Tilting mount for a radio module beside a drone's leg. Datum: the pivot's axis, which runs fore and aft; x points outward along the bracket, which rises 7 degrees that way.
- Bracket: a fork with a slot 8.1 mm wide and an M4 pivot bolt. Its round end has an 11 mm radius and is 20 mm wide. Stops in the slot suit a tongue 10 mm high and let it swing 25 degrees either way.
- Module: hangs below, its flat top 12 mm under the pivot, from x = 6 to 47. It has M3 threads in that face at x = 20 and 31, for 8 mm screws driven from above.
- Module mass 95 g, centred at x = 26.5 and 26 mm under the pivot.
- Tilt: at least 20 degrees either way, set by hand and held by the bolt's squeeze.
- Hard landing: 250 m/s².
- Yearly need: 120.

On a hard landing the module weighs 24 N and, tilted fully up, bends the mount at its pivot with 0.86 N m. The tongue there is 8 mm thick and 10 mm high less the bolt's hole, so the stress is about 7 MPa. PA12 printed in powder is ample, and 120 a year would not pay for a mould.

The tongue fills the slot but for 0.1 mm, so the bolt needs to move the cheeks very little to grip it. Its edges are chamfered 0.5 mm to lead it in.

The body starts at x = 13, which clears the bracket's 11 mm round end by 2 mm at every angle. It is 20 mm wide, flush with the bracket, and its underside lies at the module's top. The two screws sit in 6.4 mm pockets that leave a 4 mm floor, so an 8 mm screw reaches 4 mm into the module. The top slopes down toward the outside, where the body needs less height. A 3 mm groove joins the two pockets.

The model, in OpenSCAD:

```openscad
/* Knuckle. */

$fn = 96;

M3_CLEAR = 3.4;
M4_CLEAR = 4.3;
M3_HEAD_ROOM = 6.4;
BAR_W = 20;
BAR_FLOOR = 4;
KNUCKLE_W = 8;
KNUCKLE_HALF = 5;
KNUCKLE_SCREWS = [20, 31];
MODULE_Z = [-40, -12];

seat = MODULE_Z[1] + BAR_FLOOR;
eps = 0.01;

// Extrudes an outline drawn in (x, z), centred on y.
module along_y(width) {
    rotate([90, 0, 0])
        linear_extrude(height = width, center = true)
            children();
}

module outline(corners, r) {
    offset(r = r)
        offset(delta = -r)
            polygon(corners);
}

// The tongue of a friction hinge, with a lead-in round both faces.
module tongue(length, half, width, lead = 0.5) {
    hull()
        for (x = [0, length])
            translate([x, 0, 0])
                rotate([90, 0, 0]) {
                    cylinder(h = width - 2 * lead, r = half, center = true);
                    cylinder(h = width, r = half - lead, center = true);
                }
}

module knuckle() {
    difference() {
        union() {
            tongue(14, KNUCKLE_HALF, KNUCKLE_W);
            along_y(BAR_W)
                outline([
                    [13, MODULE_Z[1]],
                    [36, MODULE_Z[1]],
                    [36, -4],
                    [20, KNUCKLE_HALF],
                    [13, KNUCKLE_HALF]
                ], 1);
        }

        rotate([90, 0, 0])
            cylinder(h = BAR_W, d = M4_CLEAR, center = true);

        translate([KNUCKLE_SCREWS[0], -3 / 2, seat + 2])
            cube([36 - KNUCKLE_SCREWS[0] + 1, 3, KNUCKLE_HALF - seat]);

        for (x = KNUCKLE_SCREWS) {
            translate([x, 0, MODULE_Z[1] - eps])
                cylinder(h = BAR_FLOOR + 2 * eps, d = M3_CLEAR);
            translate([x, 0, seat])
                cylinder(h = 10 - seat, d = M3_HEAD_ROOM);
        }
    }
}

knuckle();
```
